- Covers one half of a toy spider's neck and leads the eye from its high back down to the head.
- It sits on two separate bricks, one behind the other, and should hold them together.
- Each brick offers one stud, 4.8 mm across and 1.6 mm high. The studs are 8.0 mm apart, fore and aft.
- The cover of the neck's other half has its studs 8.0 mm to the side.
- The rear end may be 10 mm high at most, and the front end 6.
- Pushed on by a child with 40 N at most, and pulled off again without tools.
- No load but handling; dry rooms.
- 60,000 a year.

One piece over both studs ties the two bricks, so this is a brick two pitches long: 15.8 mm by 7.8, which leaves 0.2 mm to its neighbour. Its top falls from 9.6 mm at the rear to 5.4 in front, arched by 1.1 mm in the middle so that the neck looks rounded.

Under each stud's place is a round socket 0.02 mm smaller than the stud. I estimate 17 N to seat one, so 34 N for both, inside the 40. That grip needs a mould that holds 0.01 mm.

Above each socket the brick is cored to 1.5 mm under the sloping top, since a solid block would sink there. Between these two cores a solid web would be 3.5 mm thick at the narrowest against walls of 1.5, and the top and flanks would sink there. So two more core pins, 1.6 mm across, stand 1.7 mm to either side of the brick's middle and reach up to 1.5 mm under the top; they leave walls of 1.2 to 1.8 mm. ABS has the spring for a stud fit. The part is injection moulded and parted at the underside, with sockets and coring on the core, so the visible faces carry no parting line.

The part in build123d (millimetres):

```python
"""Neck slope."""

import math
from build123d import *

PITCH = 8
THICK = 7.8  # width of a brick that takes up one pitch
DRAFT = 0.6
STUD = 4.8
STUD_HIGH = 1.6
BRICK_HIGH = 9.6
STUD_GRIP = 0.02  # a stud seats with about 17 N; this needs a mould that holds 0.01
LEAD = 0.3  # chamfer on what is pushed together
WALL = 1.2
HALF = THICK / 2
NECK_LOW = 5.4
WEB_CORE = 1.6  # two core pins between the sockets, where a solid web would sink
WEB_CORE_OFF = 1.7  # from the brick's middle to either side


def block(x0, x1, y0, y1, z0, z1):
    """A box that narrows from z0 toward z1."""
    with BuildPart() as box:
        with BuildSketch(Plane.XY.offset(z0)):
            with Locations(((x0 + x1) / 2, (y0 + y1) / 2)):
                Rectangle(abs(x1 - x0), abs(y1 - y0))
        extrude(amount=z1 - z0, taper=DRAFT)
    return box.part


def post(at, d, z0, z1):
    """A round boss or core pin that narrows from z0 toward z1."""
    with BuildPart() as cone:
        with BuildSketch(Plane.XY.offset(z0)):
            with Locations(at):
                Circle(d / 2)
        extrude(amount=z1 - z0, taper=DRAFT)
    return cone.part


def bore(at, d, mouth, floor, lead=LEAD):
    """A straight hole along z with a lead-in at its mouth."""
    with BuildPart() as hole:
        with BuildSketch(Plane.XZ):
            Polygon((0, mouth), (d / 2 + lead, mouth), (d / 2, mouth + math.copysign(LEAD, floor - mouth)), (d / 2, floor), (0, floor), align=None)
        revolve(axis=Axis.Z)
    return Pos(at) * hole.part


def stud_places(count):
    return [((k - (count - 1) / 2) * PITCH, 0) for k in range(count)]


def stud_socket(at):
    return bore(at, STUD - STUD_GRIP, 0, STUD_HIGH + 0.1, lead=0.1)


def brick(count, high):
    """A plain block with a socket under each stud's place."""
    end = (count - 1) * PITCH / 2 + HALF
    with BuildPart() as body:
        add(block(-end, end, -HALF, HALF, 0, high))
        add([stud_socket(at) for at in stud_places(count)], mode=Mode.SUBTRACT)
    return body.part


count = 2
low = NECK_LOW
belly = 1.1

end = (count - 1) * PITCH / 2 + HALF

def under(drop):
    """All that lies so far under the top."""
    rear, middle, front = (-end, BRICK_HIGH - drop), (0, (BRICK_HIGH + low) / 2 + belly - drop), (end, low - drop)
    with BuildPart() as body:
        with BuildSketch(Plane.XZ):
            with BuildLine():
                ThreePointArc(rear, middle, front) if belly else Line(rear, front)
                Polyline(front, (end, 0), (-end, 0), rear)
            make_face()
        extrude(amount=PITCH, both=True)
    return body.part

with BuildPart() as piece:
    add(brick(count, BRICK_HIGH))
    add(under(0), mode=Mode.INTERSECT)
    add([post(at, STUD - 0.3, 0, BRICK_HIGH) & under(WALL + 0.3) for at in stud_places(count)], mode=Mode.SUBTRACT)
    add([post((0, y), WEB_CORE, 0, BRICK_HIGH) & under(WALL + 0.3) for y in (WEB_CORE_OFF, -WEB_CORE_OFF)], mode=Mode.SUBTRACT)

result = piece.part
```
